A bench machine's table rests on a frame, and this member runs along the table's front or rear edge. It fits between two side panels 1166 mm apart. Measured from its middle, legs 40 mm square stand under it at -563, 0 and 563, and cross members 40 mm square meet its inner side at -465, 0 and 500, with their tops flush. The table lies directly on it and is held by M6 screws from above at -563 and 563. Work of 200 N may stand over the middle of a bay, and each outer cross member brings up to 250 N. It is used indoors, with occasional glue and water drips. We need 120 a year.

The member has to join 40 mm legs and cross members and stay straight under small loads, so I take 40 x 40 x 2 box section in S235, sawn to 1166. It welds readily to its neighbours. With 200 N at mid-bay and 250 N at 98 mm from a leg, the bending moment is about 40 N m. On a section modulus of some 3.5 cm³ that gives 11 MPa, so a thicker wall would only add mass.

A 2 mm wall holds just two turns of an M6 thread. The two table screws therefore get rivet nuts, in 9 mm holes countersunk to 11 so that their heads lie flush under the table. The holes are drilled after welding, which keeps the frame's distortion out of their positions. Powder coating with the whole frame keeps off rust.

The model, in FreeCAD:

```python
"""Long tube."""

import FreeCAD as App
import Part
from FreeCAD import Vector

RIVET_NUT = {4: dict(hole=6.1, head=8.1, neck=5.5, long=10.5), 6: dict(hole=9, head=11, neck=7.5, long=14.5)}  # countersunk
BASE_W = 1170
THICK = 2
INNER_X = BASE_W / 2 - THICK
TUBE, TUBE_WALL, TUBE_R = 40, 2, 4  # welded frame
LEG_X = (TUBE / 2 - INNER_X, 0, INNER_X - TUBE / 2)
DOWN = Vector(0, 0, -1)


def rivet_hole(place, m):
    """Countersunk hole through the tube wall, down from the place."""
    hole, head = RIVET_NUT[m]["hole"] / 2, RIVET_NUT[m]["head"] / 2
    drill = Part.makeCylinder(hole, 2 * TUBE_WALL, place, DOWN)
    sink = Part.makeCone(head, hole, head - hole, place, DOWN)  # 90 degrees
    return drill.fuse(sink)


def rounded_bar(size, radius):
    """Square bar along x with its long edges rounded."""
    bar = Part.makeBox(2 * INNER_X, size, size, Vector(-INNER_X, -size / 2, -size / 2))
    return bar.makeFillet(radius, [e for e in bar.Edges if e.BoundBox.XLength > INNER_X])


tube = rounded_bar(TUBE, TUBE_R).cut(rounded_bar(TUBE - 2 * TUBE_WALL, TUBE_R - TUBE_WALL))
for x in LEG_X[::2]:
    tube = tube.cut(rivet_hole(Vector(x, 0, TUBE / 2), 6))

result = tube
Part.show(result)
```
